A lifting lever, 2.9 m wide, swings on this fixed axle between the two walls of a carriage. Measured from the middle, each wall has a boss of 240 mm bore from 1,460 to 2,040 mm, and the lever has a bronze bush of the same bore from 1,250 to 1,450 mm. The axle is pushed in from one side once the lever hangs in place, and must be secured lengthwise from outside. Each bush carries an estimated 650 kN at rated load; allow for double when the press holds the work. The lever swings 39° back and forth. Grease arrives through the lever. Scale and radiant heat surround it. Twelve axles are needed a year.

Because the axle passes through both bosses and both bushes, it is one plain bar with no shoulder. Ground to 239.9 mm, it slides through the 240 mm bores with 0.1 mm of play.

To be safe, I let each boss support it only at its middle, 400 mm from the bush. Then 650 kN × 0.4 m / 1,355 cm³ is 192 MPa, and 384 MPa at double load. That calls for tempered 42CrMo4. Pressure in the bush is 650 kN / (240 × 200 mm) = 13.5 MPa.

The bar is bought tempered, sawn to 4,080 mm, which is flush with both bosses, and ground. Six M16 threads on a 170 mm circle in each end hold a cap wider than the bore, so the shaft cannot wander. There are no cross holes in the loaded length.

With so little play, sharp ends would catch in the bronze bushes and the far boss, so each end has a 2 mm chamfer.

The caps are screwed to the shaft alone, and would leave only friction to keep the axle from turning with the lever; if it turned, it would wear the bosses, which get no grease. So a 25 × 100 mm pull dowel locks one end. It lies lengthwise, half in the shaft and half in the boss, where the 290 mm cap covers it. Its hole is drilled and reamed in both at assembly, through a guide plate screwed to the shaft's M16 threads, since the drill would otherwise drift into the softer boss. I ask the boss's designer to allow for the other half of the hole, 12.5 mm deep in the bore and 102 mm long. With a friction of 0.1 in the bushes the dowel takes at most 2 × 650 kN × 0.1 = 130 kN, which is 52 MPa in shear, and 104 MPa at double load.

The part in build123d (millimetres):

```python
"""Pivot shaft."""

import math
from collections import namedtuple
from build123d import *

PLAY = {90: 0.08, 100: 0.06, 140: 0.1, 160: 0.1, 200: 0.1, 220: 0.1, 240: 0.1}  # comes off a shaft of that size
PITCH = {6: 1, 8: 1.25, 12: 1.75, 16: 2, 18: 1.5, 20: 2.5, 22: 1, 24: 3, 40: 1.5, 42: 2, 48: 5, 60: 2, 80: 2}
Ring = namedtuple("Ring", "pcd count thread")  # a bolt circle
CAP_BOLTS = {100: Ring(56, 3, 16), 160: Ring(110, 6, 16), 240: Ring(170, 6, 16)}
SHAFT_D = 240
BOSS_OUT = 2040
LOCK_DOWEL = (25, 100)  # wide and long; it keeps the shaft from turning in its bosses
X, Y, Z = Vector(1, 0, 0), Vector(0, 1, 0), Vector(0, 0, 1)
HANG = (Align.CENTER, Align.CENTER, Align.MAX)
SIDES = (-1, 1)


def aim(at, z, x=None):
    """A place with its z axis along z."""
    return Plane(origin=at, z_dir=z, x_dir=x or (Y if abs(Vector(z).X) > 0.9 else X)).location


def polar(radius, angle):
    return Vector(radius, 0).rotate(Axis.Z, angle)


def course(corners, closed=True):
    """Straights and arcs round circles (x, y, radius), anticlockwise; a negative radius is hollow, none is a corner."""
    spots = [(Vector(c[:2]), c[2] if len(c) > 2 else 0) for c in corners]
    runs = []
    for (a, ra), (b, rb) in zip(spots, spots[1:] + spots[:closed]):
        out = (b - a).normalized().rotate(Axis.Z, -math.degrees(math.acos((ra - rb) / (b - a).length)))
        runs.append((a + out * ra, b + out * rb))
    edges = []
    for k, (start, end) in enumerate(runs):
        edges.append(Edge.make_line(start, end))
        onward = runs[(k + 1) % len(runs)][0]
        if (closed or k + 1 < len(runs)) and (onward - end).length > 1e-6:
            edges.append(Edge.make_tangent_arc(end, end - start, onward))
    return Wire(edges)


def outline(*corners):
    return Face(course(corners))


def spots(ring, centre=(0, 0)):
    """The points of a bolt circle; they straddle the x axis."""
    return [Vector(centre) + polar(ring.pcd / 2, (k + 0.5) * 360 / ring.count) for k in range(ring.count)]


def drilled(d, depth, *places):
    """Blind holes that end in the drill's point."""
    tip = depth + d / 2 / math.tan(math.radians(59))
    drill = Solid.revolve(Plane.XZ * outline((0, 0), (0, -tip), (d / 2, -depth), (d / 2, 0)), 360, Axis.Z)
    with Locations(*places):
        add(drill, mode=Mode.SUBTRACT)


def sunk(d, depth, *places):
    with Locations(*places):
        Cylinder(d / 2, depth, align=HANG, mode=Mode.SUBTRACT)


def tapped(d, depth, face, points=((0, 0),)):
    """Blind threads in a face, drilled three pitches deeper."""
    places = [face * Pos(*p) for p in points]
    drilled(d - PITCH[d], depth + 3 * PITCH[d], *places)
    sunk(d, depth, *places)


d = SHAFT_D
length = 2 * BOSS_OUT
dowel_d, dowel_l = LOCK_DOWEL

with BuildPart() as part:
    Cylinder((d - PLAY[d]) / 2, length)
    chamfer(part.edges().filter_by(GeomType.CIRCLE), 2)  # leads it into the bushes and the far boss
    for s in SIDES:
        tapped(16, 26, aim((0, 0, s * length / 2), Z * s), spots(CAP_BOLTS[d]))
    # Half of the dowel's hole, between two threads; it is drilled at assembly together with the boss's half. The drill's point is left out
    sunk(dowel_d, dowel_l + 2, (-d / 2, 0, length / 2))

result = part.part
```
